A robot's forearm is a tube that plugs onto the joint before it. This end piece forms the plug-on face; z = 0 is that face, +z into the forearm.

- The joint's spigot, Ø44 × 5, enters it and must be sealed.
- A clamp ring, z -9 to 9, grips a rim of Ø72: 3.5 mm thick at its edge, flanks at 15°, neck Ø64.
- A Ø4 pin at 29 mm radius stands 5 mm out of the face and sets the orientation.
- A Ø40 contact insert, 6 mm thick, has its back at z 11.5: two M2.5 screws and a Ø3 peg, all at 16.5 mm radius (60°, 240° and 120° from the pin, clockwise as one looks at the face), the screws 4.7 mm deep. Its leads pass through Ø24.
- Tube: Ø70 outside, starts at z 22, bored to Ø66.8 for 21 mm, with a slot in its end for clocking, 4 mm wide and 5.5 mm long, at 270° from the face's pin (counted as for the insert).
- Peak load 70 N·m, bending or twisting.

150 are needed a year.

Nearly every surface is round about one axis, so it is turned from 6061-T6 bar, with a few holes drilled after.

The face side follows the coupling: a Ø44 socket with an O-ring gland in its mouth, then a Ø40 bore, 4 mm deep, that centres the insert. Behind the ring the body widens to Ø86 and tapers to the tube's Ø70 between z 12 and 22.

A spigot of Ø66.6, 20 mm long, goes into the tube and leaves 0.1 mm all round for adhesive. Bending by 70 N·m shears that bond with about 70 000 / (π × 33.3² × 20) = 1 MPa, low for an epoxy, so it needs no screws. The spigot is hollow, with a 2.5 mm wall. The floor between insert and tube is 9.5 mm thick, which gives the insert's threads their depth.

A radial hole at z 25 takes a Ø4 pin that stands in the tube's slot and clocks it while the adhesive sets.

The part in build123d (millimetres):

```python
"""Forearm input flange."""

import math
from functools import cache
from build123d import *

BOND = 0.025  # glue line of a machined seat
PRESS = 0.02  # off the width of a pin's hole or a keyway
EDGE = 0.4  # broken edge
LEAD = 0.7  # lead-in
PITCH = {2.5: 0.45, 3: 0.5, 4: 0.7, 5: 0.8, 6: 1, 8: 1.25}
SMALL_SCREW = (2.5, 8)  # inserts, boards, caps and rotor plates
FLANK_ANGLE = 15
RIM_THICKNESS, RIM_HEIGHT = 3.5, 4  # the tapered flange under the ring
SHOULDER = 9.3  # face to the shoulder beside the ring
FLANGE_THICKNESS = 12
SPIGOT_R = 22
INSERT_R = 20
PLUG_SEAT, SOCKET_SEAT = -2, 11.5  # ledges of the two contact inserts
INSERT_SCREW_R, INSERT_SCREW_ANGLE, INSERT_GRIP = 16.5, 60, 3.3
INSERT_FIT, INSERT_PILOT = 0.05, 4  # off the radius of both inserts; depth of the bore that centres the socket
INSERT_KEY, INSERT_KEY_ANGLE = (3, 3), 120  # diameter and length of the peg on each insert's back, which lets it seat one way only
THROAT_R = 12  # way for the leads
GLAND_DEPTH = 1.15
GLAND_WIDTH = 2
PIN_DEPTH = 5
JOINT_GAP = 1.5  # between housing and output flange
CAP_SCREW_INSET = 7
CAP_SCREW_ANGLE = 54
SHIM = 0.2
BEARING_NIP = 0.2
CASE_FLANGE = 8
CASE_RIM = 1.6
CASE_WALL = 2.5
GENERATOR_HUB = 4.5
BEARING_LIP = 1.5
TUBE_BEARING_SINK = 3
MAGNET_OVERHANG = 1.5
SEAT_THICKNESS = 4
BRAKE_EAR = 2
STANDOFF_LENGTH = 22
ENCODER_THICKNESS = 2.2
ENCODER_COLLAR = 3.5
ENCODER_GAP, ENCODER_PLAY = 1.4, 0.3  # from the board: a read head of 0.9 and a feeler of 0.5
BOARD_THICKNESS = 1.6
GRIP_THICKNESS = 5
GRIP_ROOM = 15


class Module:
    """The sizes of one drive. The heights along its axis follow from the stack of parts, from the output face back."""

    def __init_subclass__(s):
        s.R = s.DIAMETER / 2
        s.NECK_R = s.RIM_R - RIM_HEIGHT
        s.FLANGE_BACK = s.OUTPUT - FLANGE_THICKNESS
        s.FRONT = s.FLANGE_BACK - JOINT_GAP
        s.ROLLER_FRONT = s.FRONT - s.RETAINER
        s.ROLLER_BACK = s.ROLLER_FRONT - s.ROLLER[2]
        s.CASE_SEAT, s.CASE_FLOOR, s.CASE_R = s.ROLLER_FRONT - CASE_FLANGE, s.ROLLER_BACK - CASE_WALL, s.ROLLER[1] / 2 + CASE_RIM
        s.CUP_FACE = s.ROLLER_BACK - s.LOCK_RING - 1
        s.HUB_BACK = s.CUP_FACE + SHIM
        s.GRIP_SEAT = s.OUTPUT + PLUG_SEAT - GRIP_ROOM - GRIP_THICKNESS
        s.CUP_FLOOR = s.CUP_FACE - s.CUP_BOSS_THICKNESS
        s.SPLINE_FRONT = s.CUP_FACE - s.CUP_DEPTH
        s.SPLINE_BACK = s.SPLINE_FRONT - s.SPLINE_WIDTH
        s.SHAFT_FACE = s.SPLINE_BACK - GENERATOR_HUB
        s.WEB_FRONT, s.NOSE_BEARING_BACK = s.SHAFT_FACE - BEARING_NIP, s.SHAFT_FACE - s.NOSE_BEARING[2]
        s.WEB_BACK = s.NOSE_BEARING_BACK - BEARING_LIP
        s.LIP_R, s.PLATE_SCREW_R = s.NOSE_BEARING[1] / 2 - BEARING_LIP, s.NOSE_BEARING[1] / 2 + 3
        s.STACK_FRONT = s.WEB_BACK - 1 - s.WINDING
        s.STACK_BACK = s.STACK_FRONT - s.STACK
        s.ROTOR_FRONT, s.ROTOR_BACK = s.STACK_FRONT + MAGNET_OVERHANG, s.STACK_BACK - MAGNET_OVERHANG
        s.STATOR_BORE_R = s.STATOR_R + BOND
        s.TAIL_BEARING_BACK = s.REAR + 1
        s.TAIL_BEARING_FRONT = s.TAIL_BEARING_BACK + s.TAIL_BEARING[2]
        s.SEAT_BACK = s.REAR - SEAT_THICKNESS
        s.KEY_MIDDLE = s.SEAT_BACK - 7
        s.BRAKE_SEAT_R, s.JOURNAL_R = s.TAIL_BEARING[0] / 2 - 0.5, s.TUBE_BEARING[0] / 2
        s.BOARD_FRONT = s.SEAT_BACK - BRAKE_EAR - STANDOFF_LENGTH
        s.BOARD_BACK = s.BOARD_FRONT - BOARD_THICKNESS
        s.SHAFT_END = s.BOARD_FRONT + ENCODER_GAP + ENCODER_THICKNESS + ENCODER_PLAY
        s.TUBE_BEARING_BACK = s.SHAFT_END + TUBE_BEARING_SINK
        s.TUBE_BEARING_FRONT = s.TUBE_BEARING_BACK + s.TUBE_BEARING[2]
        s.TUBE_END = s.BOARD_BACK - ENCODER_GAP - ENCODER_THICKNESS - ENCODER_COLLAR
        s.LEDGE = s.SEAT_BACK - s.PILLAR
        reach, turn = s.REAR_R - CAP_SCREW_INSET, math.radians(CAP_SCREW_ANGLE)
        s.PILLAR_SPOTS = [(x, side * reach * math.sin(turn)) for x in (reach * math.cos(turn), -s.BULGE - reach * math.cos(turn)) for side in (1, -1)]


class SMALL(Module):
    NAME, DIAMETER, INPUT, OUTPUT, SEAM, END = "Small", 88, 64, 56, -34, -115
    REAR_R, BULGE, WAIST = 41, 8, (-10, 8)
    RING_R, RING_SCREW_R, RIM_R, PIN_R, PIN_D = 45, 42, 36, 29, 4
    FLANGE_SCREW, FLANGE_SCREW_R, HUB_DOWEL = (3, 14), 26, (3, 8)
    PORT_WAIST, PORT_TIP = (-41, 41.5), (-24, 36)
    PORT_SEAT, PORT_SPIGOT_R, PORT_GROOVE, PORT_SCREW, PORT_SCREW_R, PORT_GRIP = -40, 26, 7, (4, 14), 18, 8
    CHANNEL_X, CHANNEL_D, REAR, PILLAR = -39, 9, -51, 50
    RETAINER, RETAINER_R, RETAINER_SCREW, RETAINER_SCREW_R = 7, 41.5, (3, 16), 37.5
    ROLLER, ROLLER_PITCH, ROLLER_D = (40, 65, 10), 52, 3.8
    HUB_R, HUB_SHOULDER_R, HUB_HOLLOW_R, LOCK_RING, LOCK_RING_R = 29, 23.5, 17, 4.5, 25.5
    SPLINE_R, SPLINE_WIDTH, SPLINE_SCREW, SPLINE_SCREW_R, GEAR_PITCH = 30, 6.5, (3, 12), 27, 43.2  # size 17
    SPLINE_PILOT_R, CASE_FOOT = 24, 9
    CUP_DEPTH, CUP_BOSS_R, CUP_BOSS_THICKNESS, CUP_BORE_R, CUP_SCREW, CUP_SCREWS, CUP_SCREW_R = 20, 13.6, 3.6, 5.5, (4, 12), 6, 9.5
    GENERATOR_SCREW, GENERATOR_SCREW_R, GENERATOR_GRIP, NOSE_R = (2.5, 10), 10, 6, 7.5
    NOSE_BEARING, TAIL_BEARING, TUBE_BEARING = (25, 37, 7), (20, 32, 7), (10, 15, 4)  # 6805, 6804, 6700
    SHAFT_BORE_R, TUBE_R, TUBE_BORE_R = 6.25, 5.5, 4
    STATOR_R, STACK, WINDING, STATOR_GAP_R, ROTOR_BORE_R, ROTOR_SCREW_R = 30, 12, 4.5, 21.5, 16.5, 14
    BRAKE_R, BRAKE_LENGTH, SINK_SCREW_Y = 25, 14, 33.5
    RATED, PEAK, SPEED = 50, 70, 180  # 0.6 N m x 120 x 70%, under the gear's permitted average of 51; the gear's repeated peak


FORE_TUBE_R = 35
FORE_FLARE = (12, 22)
TUBE_LAP, TUBE_BOND, FLANGE_WALL = 20, 0.1, 2.5  # bonded joints
LAP_WALL = 1.6
LINK_PIN = (4, 6)
LINK_PIN_INSET = 3
LINK_INPUT_FLOOR = 19
FLANK_DROP = RIM_HEIGHT * math.tan(math.radians(FLANK_ANGLE))
DOWN = (Align.CENTER, Align.CENTER, Align.MAX)
FLIP = Rot(180, 0, 0)


def circle_of(radius, angles):
    return [(radius * math.cos(math.radians(a)), radius * math.sin(math.radians(a))) for a in angles]


def spaced(radius, count, start=0):
    return circle_of(radius, [start + k * 360 / count for k in range(count)])


def seats(spots, z, flip=False):
    """Places at height z that look up, or down if flipped."""
    return [Pos(x, y, z) * (FLIP if flip else Rot()) for x, y in spots]


def chamfered(corners):
    """Points of an outline whose corners are (r, z) or (r, z, chamfer)."""
    points = []
    for k, (r, z, *size) in enumerate(corners):
        if not size:
            points.append((r, z))
        for other in (corners[k - 1], corners[(k + 1) % len(corners)]) if size else ():
            share = size[0] / math.dist((r, z), other[:2])
            points.append((r + (other[0] - r) * share, z + (other[1] - z) * share))
    return points


def section(corners):
    """Half section of a turned piece."""
    with BuildSketch(Plane.XZ) as sketch:
        with BuildLine():
            Polyline(chamfered(corners), close=True)
        make_face()
    return sketch.sketch


def tap_depths(d, engaged):
    """Depth of the thread and of the core hole for a screw that goes in so far."""
    thread = math.ceil(2 * (engaged + 1.5 * PITCH[d])) / 2
    return thread, math.ceil(2 * (thread + 1.5 * PITCH[d])) / 2


def tapped(d, engaged):
    thread, core = tap_depths(d, engaged)
    Cylinder(d / 2, thread, align=DOWN, mode=Mode.SUBTRACT)
    Cylinder((d - PITCH[d]) / 2, core, align=DOWN, mode=Mode.SUBTRACT)


def bored(d, depth):
    Cylinder(d / 2, depth, align=DOWN, mode=Mode.SUBTRACT)


INSERT_SPOTS = spaced(INSERT_SCREW_R, 2, INSERT_SCREW_ANGLE)
INSERT_KEY_SPOT = circle_of(INSERT_SCREW_R, [INSERT_KEY_ANGLE])
KEY_HOLE = (INSERT_KEY[0] + 2 * INSERT_FIT, INSERT_KEY[1] + 0.5)


def female_corners(c):
    """The input side, with the socket insert's pilot at its bottom and the O-ring's gland in its mouth."""
    gland, pilot = SPIGOT_R + GLAND_DEPTH, SOCKET_SEAT - INSERT_PILOT
    return [(THROAT_R, SOCKET_SEAT, EDGE), (INSERT_R, SOCKET_SEAT), (INSERT_R, pilot, EDGE), (SPIGOT_R, pilot), (SPIGOT_R, GLAND_WIDTH), (gland, GLAND_WIDTH), (gland, 0, EDGE),
            (c.RIM_R, 0, EDGE), (c.RIM_R, RIM_THICKNESS), (c.NECK_R, RIM_THICKNESS + FLANK_DROP), (c.NECK_R, SHOULDER)]


def pin_and_socket_holes(c):
    with Locations(*seats([(c.PIN_R, 0)], 0, flip=True)):
        bored(c.PIN_D - PRESS, PIN_DEPTH + 1)
    with Locations(*seats(INSERT_SPOTS, SOCKET_SEAT, flip=True)):
        tapped(SMALL_SCREW[0], SMALL_SCREW[1] - INSERT_GRIP)
    with Locations(*seats(INSERT_KEY_SPOT, SOCKET_SEAT, flip=True)):
        bored(*KEY_HOLE)


def tube_spigot_r(tube_r):
    return tube_r - LAP_WALL - TUBE_BOND


def link_pin_seat(r, z):
    """A place on the -y side of a barrel, looking outward."""
    return Pos(0, -r, z) * Rot(90, 0, 0)


@cache
def make_forearm_input_flange():
    spigot, end = tube_spigot_r(FORE_TUBE_R), FORE_FLARE[1] + TUBE_LAP
    with BuildPart() as flange:
        revolve(section([*female_corners(SMALL), (SMALL.R - 1, SHOULDER, EDGE), (SMALL.R - 1, FORE_FLARE[0]), (FORE_TUBE_R, FORE_FLARE[1]), (spigot, FORE_FLARE[1]), (spigot, end, LEAD),
                         (spigot - FLANGE_WALL, end, EDGE), (spigot - FLANGE_WALL, LINK_INPUT_FLOOR + 2), (THROAT_R, LINK_INPUT_FLOOR + 2, EDGE)]), Axis.Z)
        pin_and_socket_holes(SMALL)
        with Locations(link_pin_seat(FORE_TUBE_R, FORE_FLARE[1] + LINK_PIN_INSET)):
            bored(LINK_PIN[0] - PRESS, LINK_PIN[1])
    return flange.part


result = make_forearm_input_flange()
```
